Background: a prop's upper tube hangs its whole load on one removable cross pin, which lies on a collar nut. Workers in gloves pull it out and push it back many times a day, and it must never get lost.

Datum: the prop's axis and the nut's top face.
- Nut face: flat ring, 63.8 mm inside and 84 mm outside.
- Upper tube: 48.3 x 4 mm, with 16 mm cross holes.
- Threaded sleeve round it: 62 mm outside, with two opposed slots 16 mm wide, rising above the nut.
- Nut handle: a 16 mm rod that circles the prop level, its top 15 mm below the face. The pin must keep out of its way.
- Pulled, the pin must leave the sleeve completely yet stay on the prop without help.
- Load: 20 kN, shared by the two tube walls; margin 1.5 on yield.
- Rain and concrete. Yearly number: 50,000.

Bending sizes the leg. Each side carries 10 kN from the tube wall to the middle of the nut's face, 14.8 mm further out: 148 N·m, or 517 MPa in a 14.3 mm rod. That calls for C45, bent soft, then hardened and tempered to a yield of about 840 MPa, and zinc plated.

The leg is straight for 90 mm, so it spans the nut's whole face. The same rod then forms the grip and the keeper, with no chain to snag. The grip is an eye with 36 mm between its bars, tilted up 16°, which leaves room for gloved fingers between its outer end and a level handle. From it the rod comes back down to a bar that rests on the nut's rim and holds the eye up.

The bar ends in a hook of 40 mm radius round the sleeve. Pulled 83 mm, the hook meets the sleeve with the tip 4 mm clear on the other side. A 15 mm straight tail closes the gap between hook and tip to 34 mm, less than either tube.

The model, in FreeCAD:

```python
"""G pin. The leg lies along Y; the eye rises toward -X and comes back down to the bar and hook, level with the leg.

The origin is on the prop's axis at the leg's centreline, half of PIN_D (7.1 mm) above the nut's top face.
"""

from math import asin, cos, degrees, hypot, radians, sin

import FreeCAD as App
import Part
from FreeCAD import Vector

IN = 25.4
PIN_D = 9 / 16 * IN
PIN_TIP = 48  # beyond the axis
PIN_HEEL = 42  # before the axis
PIN_CHAMFER = 2
EYE_REACH = 96
EYE_TILT = 16
EYE_R = 25
HOOK_R = 40  # also the bar's distance from the leg
HOOK_BEYOND = 33  # hook's centre past the tip
HOOK_ANGLE = 180
HOOK_TAIL = 15  # straight end beside the sleeve, which closes the gap to 34
EYE_END = Vector(-EYE_REACH * cos(radians(EYE_TILT)), -PIN_HEEL, EYE_REACH * sin(radians(EYE_TILT)))
RETURN_L = hypot(EYE_END.x + HOOK_R, EYE_END.z)
RETURN_TILT = degrees(asin(EYE_END.z / RETURN_L))
BAR_L = PIN_HEEL + PIN_TIP + HOOK_BEYOND - 2 * EYE_R


def line(a, b):
    return Part.LineSegment(Vector(*a), Vector(*b)).toShape()


def arc(a, b, c):
    return Part.Arc(Vector(*a), Vector(*b), Vector(*c)).toShape()


mid = EYE_R * sin(radians(45))  # from an eye bend's centre to its midpoint, along X and Y

front = Part.Wire([
    line((0, PIN_HEEL + PIN_TIP), (0, 0)),
    arc((0, 0), (-EYE_R + mid, -mid), (-EYE_R, -EYE_R)),
    line((-EYE_R, -EYE_R), (EYE_R - EYE_REACH, -EYE_R)),
    arc((EYE_R - EYE_REACH, -EYE_R), (EYE_R - EYE_REACH - mid, -mid), (-EYE_REACH, 0)),
])
front.Placement = App.Placement(Vector(0, -PIN_HEEL, 0), App.Rotation(Vector(0, 1, 0), EYE_TILT))

back = Part.Wire([
    arc((0, 0), (EYE_R - mid, mid), (EYE_R, EYE_R)),
    line((EYE_R, EYE_R), (RETURN_L - EYE_R, EYE_R)),
    arc((RETURN_L - EYE_R, EYE_R), (RETURN_L - EYE_R + mid, 2 * EYE_R - mid), (RETURN_L, 2 * EYE_R)),
    line((RETURN_L, 2 * EYE_R), (RETURN_L, 2 * EYE_R + BAR_L)),
])
back.Placement = App.Placement(EYE_END, App.Rotation(Vector(0, 1, 0), RETURN_TILT))

hook_end = Vector(-HOOK_R * cos(radians(HOOK_ANGLE)), HOOK_R * sin(radians(HOOK_ANGLE)))
tail = Vector(HOOK_TAIL * cos(radians(90 - HOOK_ANGLE)), HOOK_TAIL * sin(radians(90 - HOOK_ANGLE)))
hook = Part.Wire([
    arc(
        (-HOOK_R, 0),
        (-HOOK_R * cos(radians(HOOK_ANGLE / 2)), HOOK_R * sin(radians(HOOK_ANGLE / 2))),
        hook_end,
    ),
    line(hook_end, hook_end + tail),
])
hook.Placement = App.Placement(Vector(0, PIN_TIP + HOOK_BEYOND, 0), App.Rotation())

path = Part.Wire(front.OrderedEdges + back.OrderedEdges + hook.OrderedEdges)

profile = Part.Wire(Part.Circle(Vector(0, PIN_TIP, 0), Vector(0, -1, 0), PIN_D / 2).toShape())
pin = path.makePipeShell([profile], True, False)
end_edges = [e for f in pin.Faces if isinstance(f.Surface, Part.Plane) for e in f.Edges]
pin = pin.makeChamfer(PIN_CHAMFER, end_edges)

result = pin
Part.show(result)
```
